Design the palm-side cover of a robot hand, which takes up to 40 N from a gripped object and slides on from the wrist once drives and fingers are fitted. From the middle of the wrist face (x to the fingers, y out of the back, z to the thumb), it starts at a collar at x = 11, 48.6 mm across, whose rim, 45 mm across, reaches inside it to x = 13, widens to 80 mm at the fingers, and meets the back cover along a seam that rises from about y = 3 at the collar to y = 11.5 at x = 23 and stays there, with a hump to y = 17.5 at x = 42 on the thumb side; M1.6 screws at x 20, y 5 and x 83, y 7.5 enter posts at z = ±20 and z = -33.6 and 36.4, with the back cover's tabs, 6 mm long and 1.5 mm thick, between. The thumb swings through x 18 to 58 from z = -11 round its side up to about y = 0 (it is narrower toward the wrist: at x 18 it keeps to z over 8 and y under -3, and it reaches its full width at x 29), closed fingers come back to x = 92, and two servo cases present flat faces at y = -13.1 between x 59 and 82, one at z -32 to -11 and one at z 14 to 35; 150 a year, indoors.

An opening that wraps from the palm round one side, in a thin curved skin, would need several holdings on a mill and a complex mould. Sintered PA12 needs neither, and at 150 a year no tool is wanted.

The wall is 1.6 mm. On its own it would give under 40 N in the middle of the palm, so three ribs, 2 mm thick at x = 63, 71 and 79, reach up to 0.2 mm short of the servo cases. A press on the palm closes that gap and goes into the servos. In the middle the ribs bridge the 25 mm between the two cases: 40 N on one rib alone, 4.8 mm deep with the wall under it, makes 40 × 25 / 4 = 250 N mm and 33 MPa, below the 45 MPa or so that sintered PA12 bears.

The thumb's window runs from x = 17.5 to 58.7. The finger end stops at x = 90.5 on the palm, short of the closed fingers. Bosses meet the four side screws; each has a slot for the back cover's tab and a 3.4 mm counterbore for the head. Printed edges stand back 0.15 mm from collar and seam. That takes up half of the ±0.3 mm or so by which sintered PA12 scatters, and round the collar's rim the wall has only 0.1 to 0.2 mm of room; an edge or a wall that still touches, or a rib that meets its servo before the screw holes line up, is filed down at fitting. Shallow grooves, 0.7 mm wide and 0.4 mm deep, cross the palm and its heel.

CAD program (build123d, mm):

```python
"""Palm shell."""

import cmath
import math
from functools import cache
from build123d import *

def polar(radius, degrees):
    return cmath.rect(radius, math.radians(degrees))


PRINT_PLAY = 0.15                    # what a printed face stands back from the size of a machined one
CLEAR = {1.6: 1.8, 2: 2.2, 2.5: 2.7, 3: 3.4}
COLLAR_L = 11
PALM_ROWS = [
    (1, -24.5, 24.5, -24.5, 24.5, 2, 2), (11, -24.3, 24.3, -24.3, 24.3, 2, 2), (21, -23.4, 24.2, -26.4, 26.6, 2.1, 2.3),
    (31, -22, 23.9, -30.5, 31, 2.2, 2.9), (41, -20.7, 23.3, -34, 35, 2.4, 3.6), (51, -19.7, 22.7, -36, 37.7, 2.7, 4.2),
    (61, -19, 22, -37.3, 39.4, 3, 4.6), (71, -18.5, 21.4, -38, 40.5, 3.3, 4.8), (81, -18, 20.9, -38.4, 41.1, 3.6, 4.8),
    (91, -17.5, 20.4, -38.5, 41.4, 3.9, 4.8), (101, -17, 20, -38.5, 41.5, 4.2, 4.8), (111, -16.5, 19.6, -38.5, 41.5, 4.4, 4.8),
]
PALM_WALL = 1.6
SEAM_Y = 11.5
SEAM_RISE = [(COLLAR_L - 1, 3), (16, 6), (23, SEAM_Y)]
SEAM_HUMP = [(23, SEAM_Y), (31, 16), (42, 17.5), (54, 15.5), (63, SEAM_Y)]
BACK_END_SIDE = 104
PALM_END = [(BACK_END_SIDE, SEAM_Y + 1), (100.5, 3.5), (96.5, -0.3), (90.5, -1.8)]
WINDOW_X, WINDOW_Y, WINDOW_Z = (17.5, 58.7), 0.1, -11.3
GROOVE_W, GROOVE_DEPTH = 0.7, 0.4
PALM_GROOVES, HEEL_GROOVES = (64, 71, 78, 85), (29, 36, 43, 50, 57, 64)
PALM_RIBS, PALM_RIB_T, PALM_RIB_GAP = (63, 71, 79), 2, 0.2  # they back the palm on the cases of two servos
SIDE_SCREWS = [(20, 5, -20, 20), (83, 7.5, -33.6, 36.4)]
TAB_L = 6
TAB_T = 1.5
TAB_GAP = 0.1
SHELL_SEAT = 1
SERVO_W = 13
SERVO_LIFT = 0.1
PLATE_Y = (0, 4.4)
FAR = 60


def xy(point):
    return point.real, point.imag


def oval(x, y0, y1, z0, z1, back, palm):
    """A section across x. Fullness 2 is an ellipse, 5 nearly a rectangle."""
    points = []
    for step in range(32):
        way = polar(1, 180 + step * 360 / 32)
        n = back if way.real > 0 else palm
        way /= (abs(way.real) ** n + abs(way.imag) ** n) ** (1 / n)
        points.append(Vector(x, (y0 + y1 + (y1 - y0) * way.real) / 2, (z0 + z1 + (z1 - z0) * way.imag) / 2))
    return Face(Wire([Edge.make_spline(points, periodic=True, parameters=list(range(33)))]))


def outline(*corners):
    """A face through corners (x, y) or (x, y, radius)."""
    with BuildSketch() as shape:
        with BuildLine():
            Polyline([c[:2] for c in corners], close=True)
        make_face()
        for x, y, radius in (c for c in corners if len(c) == 3):
            fillet(shape.vertices().sort_by_distance((x, y, 0))[0], radius)
    face = shape.sketch.face()
    return face if face.normal_at().Z > 0 else -face


def slab(x0, x1, y0, y1, z0, z1):
    (x0, x1), (y0, y1), (z0, z1) = sorted((x0, x1)), sorted((y0, y1)), sorted((z0, z1))
    return Solid.make_box(x1 - x0, y1 - y0, z1 - z0, Plane((x0, y0, z0)))


def rod(diameter, start, end):
    way = Vector(end) - Vector(start)
    return Solid.make_cylinder(diameter / 2, way.length, Plane(start, z_dir=way))


def cross_hole(point, diameter, z0=-FAR, z1=FAR):
    return rod(diameter, (*xy(point), z0), (*xy(point), z1))


def level(y):
    """The plane at height y, with x and z as its axes; it faces the palm."""
    return Plane.XZ.offset(-y)


def servo_y(layer):
    return PLATE_Y[layer > 0] + layer * (SERVO_LIFT + SERVO_W / 2)


@cache
def palm_skin(inset=0.0):
    with BuildPart() as skin:
        loft([oval(x, y0 + inset, y1 - inset, z0 + inset, z1 - inset, *full) for x, y0, y1, z0, z1, *full in PALM_ROWS])
    return skin.part


@cache
def below_seam(lift=0.0):
    """All that lies on the palm's side of the seam between the two covers."""
    with BuildPart() as room:
        for side, hump in ((1, SEAM_HUMP), (-1, [SEAM_HUMP[0], SEAM_HUMP[-1]])):
            with BuildSketch():
                with BuildLine(Pos(0, lift)):
                    Spline(SEAM_RISE)
                    Spline(hump)
                    Polyline(hump[-1], (2 * FAR, SEAM_Y), (2 * FAR, -FAR), (SEAM_RISE[0][0], -FAR), SEAM_RISE[0])
                make_face()
            extrude(amount=FAR, dir=(0, 0, side))
    return room.part


def side_screws():
    """x, y, the z of the post's face, and the side."""
    return [(x, y, z, side) for x, y, *faces in SIDE_SCREWS for z, side in zip(faces, (-1, 1))]


def side_screw_seat(z, side):
    return z + side * (TAB_T + 2 * TAB_GAP + SHELL_SEAT)


with BuildPart() as grooves:
    with BuildSketch(level(-12)):
        for x in PALM_GROOVES:
            SlotArc(Edge.make_three_point_arc((x, 40), (x + 7, 4), (x + 9, -38)), GROOVE_W)
        for x in HEEL_GROOVES:
            SlotArc(Edge.make_three_point_arc((x, WINDOW_Z - 1.5), (x + 0.3, -24), (x, -38)), GROOVE_W)
    extrude(amount=20)
    add(palm_skin(GROOVE_DEPTH), mode=Mode.SUBTRACT)
with BuildPart() as window:
    x0, x1 = WINDOW_X
    extrude(Plane.XY.offset(WINDOW_Z - 1) * outline((x0, -FAR), (x1, -FAR), (x1, WINDOW_Y, 1), (x0 + 11, WINDOW_Y, 20), (x0, WINDOW_Y - 3, 2)), FAR)
    extrude(level(FAR) * outline((x0 - 1, FAR), (x0 - 1, 12), (x0 + 2, 3, 10), (x0 + 11, WINDOW_Z, 4), (x1 + 1, WINDOW_Z), (x1 + 1, FAR)), 3 * FAR, mode=Mode.INTERSECT)
with BuildPart() as room:
    add(palm_skin(PALM_WALL))
    top = servo_y(-1) - SERVO_W / 2 - PALM_RIB_GAP
    add([slab(x - PALM_RIB_T / 2, x + PALM_RIB_T / 2, -FAR, top, -FAR, FAR) for x in PALM_RIBS], mode=Mode.SUBTRACT)
with BuildPart() as shell:
    add(palm_skin())
    add(room.part, mode=Mode.SUBTRACT)
    for x, y, z, side in side_screws():  # bosses
        add(cross_hole(complex(x, y), 5, z + side * (TAB_T + 2 * TAB_GAP), z + side * 10) & palm_skin(PALM_WALL / 2))
    add(below_seam(-PRINT_PLAY), mode=Mode.INTERSECT)
    with BuildSketch():
        with BuildLine():
            Spline(PALM_END[:3])
            end_x, end_y = PALM_END[3]
            FilletPolyline(PALM_END[2], (end_x, end_y), (end_x, -FAR), radius=4)
            Polyline((end_x, -FAR), (COLLAR_L + PRINT_PLAY, -FAR), (COLLAR_L + PRINT_PLAY, FAR), (PALM_END[0][0], FAR), PALM_END[0])
        make_face()
    extrude(amount=FAR, both=True, mode=Mode.INTERSECT)
    add(window.part, mode=Mode.SUBTRACT)
    add(grooves.part, mode=Mode.SUBTRACT)
    for x, y, z, side in side_screws():
        add(slab(x - TAB_L / 2 - 1, x + TAB_L / 2 + 1, y - 3, FAR, z, z + side * (TAB_T + 2 * TAB_GAP)), mode=Mode.SUBTRACT)
        add(cross_hole(complex(x, y), CLEAR[1.6] + 0.1, z, side * FAR), mode=Mode.SUBTRACT)
        add(cross_hole(complex(x, y), 3.4, side_screw_seat(z, side), side * FAR), mode=Mode.SUBTRACT)

result = shell.part
```
